- The upper bearing plate of a clockwork that turns with its dial.
- Datum: its underside on the dial's axis, z up.
- Pivots on a 13.8 mm radius: 1.15 mm at 0°, 1.05 mm at 54.3° and 108.7°, 0.85 mm at 163.0°; 0.15 mm of play each. A fixed 3 mm shaft end stands in the middle.
- A fifth pivot, at 211.8°, runs in a 4.5 mm trimming bush that must grip yet turn. Its centre lies 0.3 mm off the pivot, toward 187.4°.
- Four pillars at a radius of 23.8 mm, at 27.2, 135.8, 215 and 300°, end in 1.5 mm studs, which scatter by 0.23 mm.
- An inertia arm 2.4 mm wide, 1.1 to 2.6 mm below, swings on the fifth pivot and must be stopped 11° either side of its middle, where its two ends point to 127.4° and 307.4°.
- A rubber cover leaves 1.4 mm of height at 25.6 mm radius and 5.7 mm inside 21 mm.
- Worst pivot load: 16 N.
- 200,000 a year.

All the pivots must enter their holes in one downward move, so each of the four wheels' holes has a 45° funnel, 2.6 mm wide. I mould the plate in ABS, which shrinks little and evenly and so keeps the holes in place. The worst load, 16 N on a 1.15 mm pivot, presses at about 12 MPa.

The plate is 1.8 mm thick over the bearings and 1.2 mm at the rim, where the rubber cover slopes down and the studs still need room for staked heads. The studs pass through radial slots of 1.8 × 1.6 mm. These take up the scatter in the pillars' radius, while four of them together still centre the plate.

For the trimming bush there is a raised ring with a 4.7 mm hole and three narrow lands that close to 4.4 mm. They give a little and grip the bush, but let it be turned. Two posts moulded underneath stop the inertia arm, so no separate pins are needed.

The part in CadQuery (millimetres):

```python
"""Top plate."""

import cadquery as cq
from math import asin, atan2, cos, degrees, radians, sin, tan

DRAFT = 0.6
SLOPE = tan(radians(DRAFT))
PLATE_R = 25.4
TOP_T = 1.8
TOP_RIM_T = 1.2
TRAIN_H = 11.2
PILLAR_R = 23.8
STUD_SLOT_L, STUD_SLOT_W = 1.8, 1.6  # radial slots take up the scatter of the studs' spacing, and still centre and key the piece
MAIN_MODULE = 0.6
MAIN_TEETH = 38
MAIN_PINION = 8
MODULE = 0.4
WHEEL_TEETH = 56
PINION_TEETH = 7
LEVELS = [5.9 + 1.8 * k for k in range(3)]
PIVOT_PLAY = 0.15
LEAD_IN_D = 2.6
TOP_HOLES = (1.3, 1.2, 1.2, 1, 1)
LEVER_REACH = 11.4
SWING = 11
LEVER_Z = LEVELS[1]
LEVER_T = 0.9
DISC_Z = LEVER_Z + LEVER_T
DISC_TURN = 30
WAIST_W = 2.4
BANK_R = 9.5
BANK_D = 2
BUSH_D = 4.5
BUSH_H = 3
BUSH_OFFSET = 0.3
BUSH_HOLE, BUSH_TIGHT, LAND_HALF = 4.7, 0.1, 15
SHAFT_TOP_D = 3


def polar(r, angle):
    return cq.Vector(r * cos(radians(angle)), r * sin(radians(angle)), 0)


def bearing(a, b):
    return degrees(atan2(b.y - a.y, b.x - a.x))


TRAIN_R = MAIN_MODULE * (MAIN_TEETH + MAIN_PINION) / 2
MESH_STEP = 2 * degrees(asin(MODULE * (WHEEL_TEETH + PINION_TEETH) / 4 / TRAIN_R))
LEVER_STEP = 2 * degrees(asin(LEVER_REACH / 2 / TRAIN_R))
STAFFS = [polar(TRAIN_R, a) for a in (0, MESH_STEP, 2 * MESH_STEP, 3 * MESH_STEP, 3 * MESH_STEP + LEVER_STEP)]
LEVER_TURN = bearing(STAFFS[4], STAFFS[3])
BUSH_AT = STAFFS[4] + polar(BUSH_OFFSET, LEVER_TURN + 90)
PILLARS_AT = (MESH_STEP / 2, 2.5 * MESH_STEP, 215, 300)  # two stand between the wheels' rims


def peg(d, z0, z1):
    """A drafted round, d across at z0, that narrows toward z1."""
    h = abs(z1 - z0)
    cone = cq.Solid.makeCone(d / 2, d / 2 - SLOPE * h, h, cq.Vector(0, 0, z0), cq.Vector(0, 0, z1 - z0))
    return cq.Workplane(obj=cone)


def turned(*section):
    """A half section of (radius, height) points, revolved."""
    return cq.Workplane("XZ").polyline(section).close().revolve(360, (0, 0, 0), (0, 1, 0))


def sector(r0, r1, start, end):
    middle = (start + end) / 2
    a, b, c = polar(r0, start), polar(r1, start), polar(r0, end)
    return (
        cq.Workplane("XY")
        .moveTo(a.x, a.y)
        .lineTo(b.x, b.y)
        .threePointArc(polar(r1, middle), polar(r1, end))
        .lineTo(c.x, c.y)
        .threePointArc(polar(r0, middle), a)
        .close()
    )


def pivot_hole(d, depth):
    """An upper pivot's hole, with the funnel that leads the pivot in."""
    return turned((0, 0), (LEAD_IN_D / 2, 0), (d / 2, (LEAD_IN_D - d) / 2), (d / 2, depth), (0, depth))


# Origin: the middle of its underside
bore, bank = (SHAFT_TOP_D + PIVOT_PLAY) / 2, SWING + degrees(asin((WAIST_W + BANK_D) / 2 / BANK_R))
plate = turned((bore, 0), (PLATE_R, 0), (PLATE_R, TOP_RIM_T), (PILLAR_R - 2, TOP_RIM_T), (PILLAR_R - 4, TOP_T), (bore, TOP_T))
for at, d in zip(STAFFS[:4], TOP_HOLES):
    plate = plate.cut(pivot_hole(d, TOP_T).translate(at))
for a in (-bank, bank):  # the lever's banking posts
    at = STAFFS[4] - polar(BANK_R, LEVER_TURN + DISC_TURN + a)
    plate = plate.union(peg(BANK_D + 0.04, 0, DISC_Z - TRAIN_H).translate(at))
plate = plate.union(peg(BUSH_D + 3, TOP_T, BUSH_H).translate(BUSH_AT))

bush_hole = cq.Workplane("XY").circle(BUSH_HOLE / 2).extrude(BUSH_H)
for a in (0, 120, 240):  # three narrow lands give a little and grip the eccentric bearing
    land = sector((BUSH_D - BUSH_TIGHT) / 2, BUSH_D, a - LAND_HALF, a + LAND_HALF).extrude(BUSH_H)
    bush_hole = bush_hole.cut(land)
plate = plate.cut(bush_hole.translate(BUSH_AT))

for a in PILLARS_AT:
    slot = cq.Workplane("XY", origin=polar(PILLAR_R, a).toTuple()).slot2D(STUD_SLOT_L, STUD_SLOT_W, a).extrude(BUSH_H)
    plate = plate.cut(slot)

result = plate
```
